An electronics box on a greenhouse robot needs a removable rear end that keeps spray out and lets a fan draw air in; 50 a year. Taking the box's centre and underside as datum, the side walls' outer faces are 476 mm apart and end 322 mm back, with M4 points at 311 mm, 30 and 105 mm high; the lid above is 480 mm wide, tapers from 327 mm back to a width of 364 mm at 410 mm, and its soft gasket, at least 7 mm wide from 1 mm inside that outline, needs a land at 133.3 mm. The 60 mm fan sits inside on the centre line, 68 mm up, with its screws on a 50 mm square and a filter outside, and the floor's edge follows the lid's outline 6 mm further in, with a foam strip to fill part of that gap. Two ribs of 2 mm sheet, 16 mm wide and made as separate parts, are welded inside this end: one flush with its top edge, one just above the 10 mm high foam strip, to back it.

Following the lid's outline with one strip of sheet gives an end without corner joints to leak. It is 2 mm aluminium 5052, laser-cut and bent four times, by about 35° and 55° on each side. The bends run the whole height, so they need no relief cuts.

Both ends finish in tabs that lap 26 mm over the side walls, so water running down the skin stays outside. The screw holes there are 5 mm for M4, because their places add up across two bends. The top edge is at 133.3 mm, but only 1 mm of its thickness lies under the gasket: the upper rib, welded in without a break and dressed flush, makes the land. Below, 4 mm remains between skin and floor edge for the squeezed foam.

Air enters through five slots 6 mm high, from 32 to 54 mm long, which together fit the fan's round opening and give about 1,270 mm². Four 4.5 mm holes on the 50 mm square carry fan and filter.

The model, in OpenSCAD:

```openscad
// Rear cap. The origin is the middle of the box's underside. The cap is drawn at the box's front end, toward -y, and is turned half round about z to fit the rear.

$fn = 96;
EPS = 0.01;

SIDES = [-1, 1];
CLEAR_4 = 4.5;
WIDE_4 = 5;  // clearance holes that are placed across bends or welds

VENT_W = 6;
BOX_X = 240;
BOX_Y = 410;
BOX_H = 140;
BOX_T = 2;
DECK_T = 3;
BEVEL_X = 58;
BEVEL_Y = 83;
CAP_TAB = 31;
GASKET_GAP = 3.7;
DECK_Z = BOX_H - DECK_T;
WALL_H = DECK_Z - GASKET_GAP;
BOX_FAN = [60, 25, 50];
BOX_FAN_Z = 68;

// A screw hole, down from the face under the screw's head.
module drill(d, depth) {
    translate([0, 0, -depth - EPS])
        cylinder(d = d, h = depth + 2 * EPS);
}

module slot(length, width) {
    hull()
        for (s = SIDES)
            translate([s * (length - width) / 2, 0])
                circle(d = width);
}

// The upright plane at y, with x to the right and its normal toward the front.
module across(y) {
    translate([0, y, 0])
        rotate([90, 0, 0])
            children();
}

// The section of bent sheet: the metal lies inside the outline, inside radius BOX_T.
module cap_section() {
    y = BOX_Y - BEVEL_Y;
    crease = BOX_X - BEVEL_X;
    tab_end = CAP_TAB - y;
    beyond = tab_end + 10 * BOX_T;

    module core() {
        offset(delta = -2 * BOX_T)
            polygon([
                [-BOX_X, beyond], [-BOX_X, -y], [-crease, -BOX_Y],
                [crease, -BOX_Y], [BOX_X, -y], [BOX_X, beyond]
            ]);
    }

    difference() {
        offset(r = 2 * BOX_T) core();
        offset(r = BOX_T) core();
        // open end, between and beyond the tabs
        translate([-BOX_X - 1, tab_end])
            square([2 * BOX_X + 2, 20 * BOX_T]);
    }
}

// A bevelled end of the box, with a tab over each side wall. Its bends run its whole height, and need no relief.
module cap_blank() {
    difference() {
        linear_extrude(WALL_H) cap_section();
        for (s = SIDES, z = [30, 105])
            translate([s * BOX_X, -311, z])
                rotate([0, s * 90, 0])
                    drill(WIDE_4, BOX_T);
    }
}

difference() {
    cap_blank();

    across(-BOX_Y) {
        // fan vents
        for (v = [[-20, 32], [-10, 50], [0, 54], [10, 50], [20, 32]])
            translate([0, BOX_FAN_Z + v[0], -BOX_T - EPS])
                linear_extrude(BOX_T + 2 * EPS)
                    slot(v[1], VENT_W);

        // fan screws
        for (s = SIDES, t = SIDES)
            translate([s * BOX_FAN[2] / 2, BOX_FAN_Z + t * BOX_FAN[2] / 2, 0])
                drill(CLEAR_4, BOX_T);
    }
}
```
